- Carries the switch that reports an open door, just inside a cabinet for damp mine switch rooms.
- Datum: the middle between the switch's two M4 screws, on its level seat, 30 mm above the cabinet's floor.
- The screws stand side by side, 20 mm apart. Their nuts go on from below, and the screws end 10 mm under the seat.
- The switch's case is 31 mm wide and reaches from 12 mm in front of the screws to 55 mm behind them.
- The shut door pushes a light sprung plunger straight back by 4 mm, 12.5 mm above the seat.
- A sill, 16 mm high, stands on the floor 12 mm in front of the screws.
- The floor is 2 mm steel, part of a welded body that is coated as one. It must not be pierced here (IP54).
- 600 a year, two per cabinet.

The switch needs a level seat 30 mm up, with nuts underneath, on a floor that I may not drill. So I weld the bracket down and let it be coated with the body. It is laser cut from 2 mm DC01, the same sheet as the floor, and folded twice to a Z.

The Z puts the foot behind the switch. That leaves 28 mm of free height under the seat for the nuts, and the foot lies open for welding. A foot folded forward would lie under the seat, where it is harder to weld.

The seat is 40 mm wide, so the 31 mm switch rests on it fully across its width. It begins 9 mm in front of the screws, which leaves 3 mm to the sill. The upright web stands 50 mm behind the screws, near the switch's rear end. Two 4.5 mm holes take the M4 screws. The plunger's push is light, so I add no ribs.

CAD program (CadQuery, mm):

```python
"""Switch bracket. A Z on the floor, whose top is z = 0; the door switch's screws stand at y = 0, and its seat, with the brief's datum, is z = 30."""

import cadquery as cq

T = 2  # sheet of body and doors; the inside bend radius is one thickness throughout
BASE_H = 40
FLOOR_Z = BASE_H + T
DOOR_SWITCH_Z = 72

high = DOOR_SWITCH_Z - FLOOR_Z
bracket = (
    cq.Workplane("YZ")
    .moveTo(-9, high - T)
    .lineTo(50 - T, high - T)
    .tangentArcPoint((50, high - 2 * T), relative=False)
    .lineTo(50, 2 * T)
    .tangentArcPoint((50 + 2 * T, 0), relative=False)
    .lineTo(75, 0)
    .lineTo(75, T)
    .lineTo(50 + 2 * T, T)
    .tangentArcPoint((50 + T, 2 * T), relative=False)
    .lineTo(50 + T, high - 2 * T)
    .tangentArcPoint((50 - T, high), relative=False)
    .lineTo(-9, high)
    .close()
    .extrude(20, both=True)
    .faces(">Z")
    .workplane(origin=(0, 0, high))
    .pushPoints([(-10, 0), (10, 0)])
    .hole(4.5, T)
)

result = bracket
```
